Each of a picking robot's three arm motors needs a cover, 900 a year in all. Take the motor's axis as origin, with y running back along it.

The cover continues a white casting that ends at y 160. That end is 192 mm wide at axis height, its sides lean out 1.2° upward, its top is at 103 mm and its bottom is an arch of 175 mm radius, lowest at −103, that meets the sides in corners of 30 mm radius. It offers M4 threads at x ±88, z 96 in its end face, and one from below in a tongue 18 wide and 15 long, at y 168, z −96.5.

The motor is 130 mm square and ends at y 389. Plugs on top reach z 105, with cables that come out of the casting's hollow end. It is a 1 kW motor and needs air. Stay within y 500 and z 160. The cover slides on from behind, in a dry hall.

A closed-ended shell with a shaped skin, 900 times a year, suits injection moulding in ABS. The wall is 3 mm.

The skin continues the casting's sides and bottom and closes in toward the rear: 5.3° a side, 2.3° below and 1° on top. That is also the draft that lets the shell leave its core. It ends at y 461, 72 mm behind the motor, with rounded edges.

A hump up to z 144 clears the plugs and their cables. Its front stays open and leans back, so warm air gets out. Sixteen slots, 3 mm wide, in the bottom under the motor's rear let air in; they lie across the draw and need a slide in the mould.

Two 4 mm ears beside the hump take the upper screws. Underneath, a flat is let into the arch for the third screw, and runs out rearward with 1° of draft. That screw's hole lies across the draw too, so the slide must reach forward to y 168 to form it.

The model, in FreeCAD:

```python
"""Drive cover."""

import math

import FreeCAD as App
import Part
from FreeCAD import Vector

SIDES = (-1, 1)
BASE_TOP = 103
SEAT_REAR = 160
SEAT_DRAFT = 1.2
SEAT_HALF = 96
SEAT_BOTTOM = -103
SEAT_ARCH = 175
SEAT_CORNER = 30
TONGUE_L = 15
COVER_END, COVER_WALL = 461, 3
COVER_TAPER, COVER_RISE, COVER_FALL = 5.3, 2.3, 1  # sides, bottom and top close in toward the end, degrees
SHOULDER_Z, HUMP_FOOT, HUMP_FOOT_Z, HUMP_HALF, HUMP_TOP = 83, 73, 101, 50, 144
NOSE_Y, NOSE_SLOPE = 390, 39
NOSE_SIDE_R, NOSE_BOTTOM_R = 15, 42
MOUTH_LEAN = 40  # the hump's open end leans back
EAR_X, EAR_Z, EAR_T, COVER_HOLE = 88, 96, 4, 4.8
VENTS, VENT_PITCH, VENT_W, VENT_Y, VENT_D, VENT_REACH = 16, 6, 3, 352, 96, 25
SCALLOP_W, SCALLOP_Z, SCALLOP_END, SCALLOP_DRAFT = 20, -99.5, 330, 1
TONGUE_SCREW_Y = SEAT_REAR + 8


def tan(degrees):
    return math.tan(math.radians(degrees))


TONGUE_Z = SCALLOP_Z + COVER_WALL


def lesser(a, b, blend):
    """The lesser of two heights, blended where they cross."""
    return (a + b - math.hypot(a - b, blend)) / 2


def cover_section(y, wall):
    """The cover across its drive at y, that far under its skin: arched bottom, sides, shoulders and hump."""
    run, left = y - SEAT_REAR, COVER_END - wall - y

    def closing(radius):
        return radius - wall - math.sqrt(max((radius - wall) ** 2 - max(radius - wall - left, 0) ** 2, 0))

    half = SEAT_HALF - run * tan(COVER_TAPER) - wall - closing(NOSE_SIDE_R)
    bottom = SEAT_BOTTOM + run * tan(COVER_RISE) + wall + closing(NOSE_BOTTOM_R)
    roof = HUMP_TOP - run * tan(COVER_FALL)
    top = lesser(roof - wall, roof - (y - NOSE_Y) * tan(NOSE_SLOPE) - 1.3 * wall, 12) - 0.6 * closing(NOSE_SIDE_R)
    foot_z = lesser(HUMP_FOOT_Z - 0.03 * run - 0.7 * wall, top - 3, 5)
    shoulder_z = lesser(SHOULDER_Z - 0.01 * run - 0.5 * wall, foot_z - 3, 4)
    foot = half - (foot_z - shoulder_z) * (SEAT_HALF - HUMP_FOOT) / (HUMP_FOOT_Z - SHOULDER_Z)
    crown = foot - (top - foot_z) * ((HUMP_FOOT - HUMP_HALF) / (HUMP_TOP - HUMP_FOOT_Z) - 0.001 * run)
    arch, corner = SEAT_ARCH - wall - 0.2 * run, SEAT_CORNER - wall - 0.03 * run - 0.5 * closing(NOSE_SIDE_R)
    lean = tan(SEAT_DRAFT)
    side = [
        Vector(0, y, top),
        Vector(crown, y, top),
        Vector(foot, y, foot_z),
        Vector(half + shoulder_z * lean, y, shoulder_z),
        Vector(half, y, 0),
    ]
    centre_x = half - corner + (bottom + corner + 10) * lean
    centre = Vector(centre_x, y, bottom + arch - math.sqrt((arch - corner) ** 2 - centre_x**2))
    down = (centre - Vector(0, y, bottom + arch)).normalize()

    flank = []
    start = None
    for before, point, after, reach in zip(side, side[1:], side[2:], (9, 9, 8)):
        a, b = [
            point + (end - point).normalize() * lesser(reach, 0.45 * (end - point).Length, 0.5)
            for end in (before, after)
        ]
        if start is not None:
            flank.append(Part.LineSegment(start, a).toShape())
        else:
            crest = a
        bend = Part.BezierCurve()
        bend.setPoles([a, point, b])
        flank.append(bend.toShape())
        start = b
    hip = centre + Vector(corner, 0, 0)
    middle = centre + (Vector(1, 0, 0) + down).normalize() * corner
    heel = centre + down * corner
    flank.append(Part.LineSegment(start, hip).toShape())
    flank.append(Part.Arc(hip, middle, heel).toShape())

    floor = Part.Arc(heel, Vector(0, y, bottom), Vector(-heel.x, y, heel.z)).toShape()
    other_flank = [edge.mirror(Vector(0, 0, 0), Vector(1, 0, 0)) for edge in reversed(flank)]
    ridge = Part.LineSegment(Vector(-crest.x, y, crest.z), crest).toShape()
    return Part.Wire(flank + [floor] + other_flank + [ridge])


def scallop_section(y, wall):
    """The flat for the lower screw; beyond the screw it runs out with a draft."""
    z = SCALLOP_Z + wall + max(y - SEAT_REAR - TONGUE_L, 0) * tan(SCALLOP_DRAFT)
    half = SCALLOP_W / 2 + wall + (y - SEAT_REAR) * tan(SCALLOP_DRAFT)
    return Part.makePolygon([
        Vector(-half, y, z - 20),
        Vector(half, y, z - 20),
        Vector(half, y, z),
        Vector(-half, y, z),
        Vector(-half, y, z - 20),
    ])


def cover_body(wall):
    """The cover's skin, or with a wall the room inside it."""
    end, start = COVER_END - wall, SEAT_REAR - wall
    nose = end - NOSE_BOTTOM_R + wall
    stations = [start + (nose - start) * (1 - (1 - k / 16) ** 1.35) for k in range(16)]
    stations += [nose + (end - nose) * math.sin(math.radians(a)) for a in (0, 10, 20, 30, 39, 48, 56, 64, 72, 80, 88)]
    body = Part.makeLoft([cover_section(y, wall) for y in stations], True, False, False, 8)
    scallop = Part.makeLoft(
        [scallop_section(y, wall) for y in (start - 1, SEAT_REAR + TONGUE_L, SCALLOP_END)], True, True
    )
    return body.cut(scallop.removeSplitter())


def cover_mouth():
    """All that lies in front of the cover's rim."""
    points = [
        (SEAT_REAR, -200),
        (SEAT_REAR, BASE_TOP),
        (SEAT_REAR + COVER_WALL, BASE_TOP + 2),
        (SEAT_REAR + COVER_WALL + 97 * tan(MOUTH_LEAN), BASE_TOP + 99),
        (100, BASE_TOP + 99),
        (100, -200),
    ]
    outline = Part.makePolygon([Vector(-160, y, z) for y, z in points + points[:1]])
    return Part.Face(outline).extrude(Vector(320, 0, 0))


def cover_vents():
    vents = []
    r = VENT_W / 2
    z = SEAT_BOTTOM
    for k in range(VENTS):
        x = (k - (VENTS - 1) / 2) * VENT_PITCH
        reach = math.sqrt(VENT_D**2 - 4 * x * x) / 2
        low, high = VENT_Y - reach + r, VENT_Y + reach - r
        slot = Part.Wire([
            Part.LineSegment(Vector(x + r, low, z), Vector(x + r, high, z)).toShape(),
            Part.Arc(Vector(x + r, high, z), Vector(x, high + r, z), Vector(x - r, high, z)).toShape(),
            Part.LineSegment(Vector(x - r, high, z), Vector(x - r, low, z)).toShape(),
            Part.Arc(Vector(x - r, low, z), Vector(x, low - r, z), Vector(x + r, low, z)).toShape(),
        ])
        vents.append(Part.Face(slot).extrude(Vector(0, 0, VENT_REACH)))
    return vents


def cover_ears():
    corners = ((-1, BASE_TOP), (-1, SHOULDER_Z - 4), (1, SHOULDER_Z - 4), (1, BASE_TOP))
    points = [Vector(s * (SEAT_HALF + z * tan(SEAT_DRAFT) - 0.6), SEAT_REAR, z) for s, z in corners]
    ears = Part.Face(Part.makePolygon(points + points[:1])).extrude(Vector(0, EAR_T, 0))
    top_corners = [
        e for e in ears.Edges
        if e.CenterOfMass.z > BASE_TOP - 0.1 and abs(e.CenterOfMass.y - SEAT_REAR - EAR_T / 2) < 0.1
    ]
    return ears.makeFillet(2, top_corners)


def make_drive_cover():
    cover = cover_body(0).fuse(cover_ears()).removeSplitter()
    cover = cover.cut(cover_body(COVER_WALL))
    cover = cover.cut(cover_mouth())
    cover = cover.cut(cover_vents())
    holes = [
        Part.makeCylinder(COVER_HOLE / 2, EAR_T + 1, Vector(s * EAR_X, SEAT_REAR - 0.5, EAR_Z), Vector(0, 1, 0))
        for s in SIDES
    ]
    holes.append(
        Part.makeCylinder(COVER_HOLE / 2, COVER_WALL + 2, Vector(0, TONGUE_SCREW_Y, TONGUE_Z + 1), Vector(0, 0, -1))
    )
    return cover.cut(holes)


result = make_drive_cover()
Part.show(result)
```
